This part joins a robot's gripper to its turning wrist; 20 a year. Datum: roll axis, and the wrist spindle's end face, forward positive.

- **Spindle:** 68 mm nose, M6 threads at ±25 across, ±11.5 up.
- **Motor inside the spindle:** flange at 0, 18 mm pilot, four M3 on a 26 circle.
- **Grip screw's bearing:** 37 × 19 mm, front face at 50. A retainer, 96 × 38 mm, lies on it with M6 screws at ±30 across.
- **Body plates:** inner faces 20 above and below the axis, rear edges at 22, M6 screws at 36, ±52 across. The upper plate is 18 mm thick.
- **Lamp cable:** from the spindle's 42 mm bore, past the 32 mm motor, to an M12 gland on top, at 11. Its four wires lie loose; the thickest is 1.8 mm.
- **Loads:** closing, the screw pulls its bearing forward with up to 5.7 kN and the plates push back as hard. A 20 kg load hangs 358 mm ahead.

Motor, screw and plates must share one axis, so a single block milled from 6061-T6 holds them all.

The rear body is 124 × 76 mm, with a 3 mm recess that centres the spindle's nose. Four M6 screws go in from the front, with 20 mm of metal under their heads. The load's 196 × 0.358 = 70 N m, tipping about the nose's edge, asks under 1 kN of each.

Ahead of 22 mm the block drops to 40 mm high. The plates lie on this tongue and butt against the step, so the 5.7 kN that pushes them back goes into solid metal and not through their screws.

The bearing drops in from the front, against a 2 mm shoulder; the retainer takes its pull. Two cheeks, 12 mm thick and 100 mm apart, run on to 72 mm beside the retainer. A drilled way leads the lamp's cable up to its gland.

CAD program (build123d, mm):

```python
"""Gripper block. x runs forward along the roll axis, y across and z up; the brief's datum, the spindle's end face, is at x = 75."""

from math import cos, radians, sin
from build123d import *

CLEAR = {3: 3.4, 4: 4.5, 5: 5.5, 6: 6.6, 8: 9, 10: 11, 12: 13.5}
HEAD = {3: 5.5, 4: 7, 5: 8.5, 6: 10, 8: 13, 10: 16, 12: 18}
BEARINGS = {"6205": (25, 52, 15), "6206": (30, 62, 16), "6207": (35, 72, 17), "32010": (50, 80, 20), "32008": (40, 68, 19),
            "7204": (20, 47, 14), "7006": (30, 55, 13), "7005": (25, 47, 12), "7201": (12, 32, 10),
            "61810": (50, 65, 7), "3301": (12, 37, 19)}  # bore, outside, width
LEAD_IN = 0.5
SPINDLE_NOSE = 68
SPINDLE_END = 75
SMALL_MOTOR_PCD = 26
NOSE_SCREWS = [(s * 25, t * 11.5) for s in (-1, 1) for t in (-1, 1)]
PALM = (72, 97, 125)
PALM_HALF = 66
PALM_GAP = 20
PALM_TOP = 38
CHEEK = (50, 147)
PALM_SCREWS = [(111, -52), (111, 52)]
RETAINER_Y = 30
PALM_GLAND = 86
ADD, CUT = Mode.ADD, Mode.SUBTRACT
CENTRE = [(0, 0)]


def across(axis, at):
    """The sketch plane square to an axis; its two coordinates are the other two axes, in order."""
    return {"x": Plane.YZ.offset(at), "y": Plane.XZ.offset(-at), "z": Plane.XY.offset(at)}[axis]


def pull(sketch, axis, length, mode):
    extrude(sketch, amount=length, dir=[float(axis == a) for a in "xyz"], mode=mode)


def slab(corners, start, end, axis="z", mode=ADD):
    """Extrudes a polygon; a corner's third number is its radius."""
    with BuildSketch(across(axis, start)) as outline:
        Polygon(*[c[:2] for c in corners], align=None)
        for x, y, radius in (c for c in corners if len(c) == 3 and c[2]):
            fillet(outline.vertices().sort_by_distance((x, y, 0))[0], radius)
    pull(outline.sketch, axis, end - start, mode)


def block(a, b, span, radius=0, axis="z", mode=ADD):
    """Extrudes the rectangle a by b, with round corners, over a span of the axis."""
    slab([(a[0], b[0], radius), (a[1], b[0], radius), (a[1], b[1], radius), (a[0], b[1], radius)], *span, axis, mode)


def rod(d, start, end, at=CENTRE, axis="z", mode=ADD):
    with BuildSketch(across(axis, start)) as circles:
        with Locations(*at):
            Circle(d / 2)
    pull(circles.sketch, axis, end - start, mode)


def holes(d, start, end, at=CENTRE, axis="z"):
    rod(d, start, end, at, axis, CUT)


def sink(d, size, mouth, inward, at=CENTRE, axis="z"):
    """A 90 degree countersink of that size on holes of diameter d; inward is +1 or -1 along the axis."""
    plane = across(axis, mouth)
    way = Vector([inward * (axis == a) for a in "xyz"])
    with Locations(*[Plane(plane.from_local_coords(p), z_dir=way) for p in at]):
        Cone(d / 2 + size, d / 2, size, align=(Align.CENTER, Align.CENTER, Align.MIN), mode=CUT)


def seat(d, mouth, floor, at=CENTRE, axis="z"):
    """A bore with a lead-in at its mouth."""
    holes(d, mouth, floor, at, axis)
    sink(d, LEAD_IN, mouth, 1 if floor > mouth else -1, at, axis)


def counterbored(size, mouth, floor, end, at, axis="z"):
    """Holes for ISO 4762 screws whose heads bear on the floor."""
    holes(CLEAR[size], mouth, end, at, axis)
    holes(HEAD[size] + 1, mouth, floor, at, axis)


def polar(radius, angle, about=(0, 0)):
    return about[0] + radius * cos(radians(angle)), about[1] + radius * sin(radians(angle))


def circle_of(number, pcd, first=45, about=(0, 0)):
    return [polar(pcd / 2, first + 360 * k / number, about) for k in range(number)]


def both(half):
    return -half, half


(back, step, front), (_, bearing, width) = PALM, BEARINGS["3301"]
with BuildPart() as palm:
    half = PALM_HALF - 4
    slab([(-half, -PALM_TOP, 16), (half, -PALM_TOP, 16), (half, PALM_TOP, 3), (-half, PALM_TOP, 3)], back, step, "x")
    block(both(half), both(PALM_GAP), (step, CHEEK[1]), 0, "x")
    block(both(CHEEK[0]), both(PALM_GAP), (front, CHEEK[1]), 0, "x", CUT)
    seat(SPINDLE_NOSE, back, SPINDLE_END, axis="x")
    holes(18, SPINDLE_END, front, axis="x")
    holes(bearing - 4, SPINDLE_END + 5, front, axis="x")
    seat(bearing, front, front - width, axis="x")
    holes(CLEAR[3], SPINDLE_END, SPINDLE_END + 5, circle_of(4, SMALL_MOTOR_PCD), "x")
    counterbored(6, front, SPINDLE_END + 20, SPINDLE_END, NOSE_SCREWS, "x")
    holes(6, front, front - 15, [(y, 0) for y in both(RETAINER_Y)], "x")
    for s in (-1, 1):
        holes(6, s * PALM_GAP, s * (PALM_GAP - 16), PALM_SCREWS)
    holes(7, SPINDLE_END, PALM_GLAND, [(0, 21.5)], "x")  # the way of the lamp cable
    holes(12, PALM_TOP, 19, [(PALM_GLAND, 0)])
    holes(3, 19, 15, [(PALM_GLAND + 3, 0)])  # lets the screw's room breathe through the cable's way into the spindle

result = palm.part
```
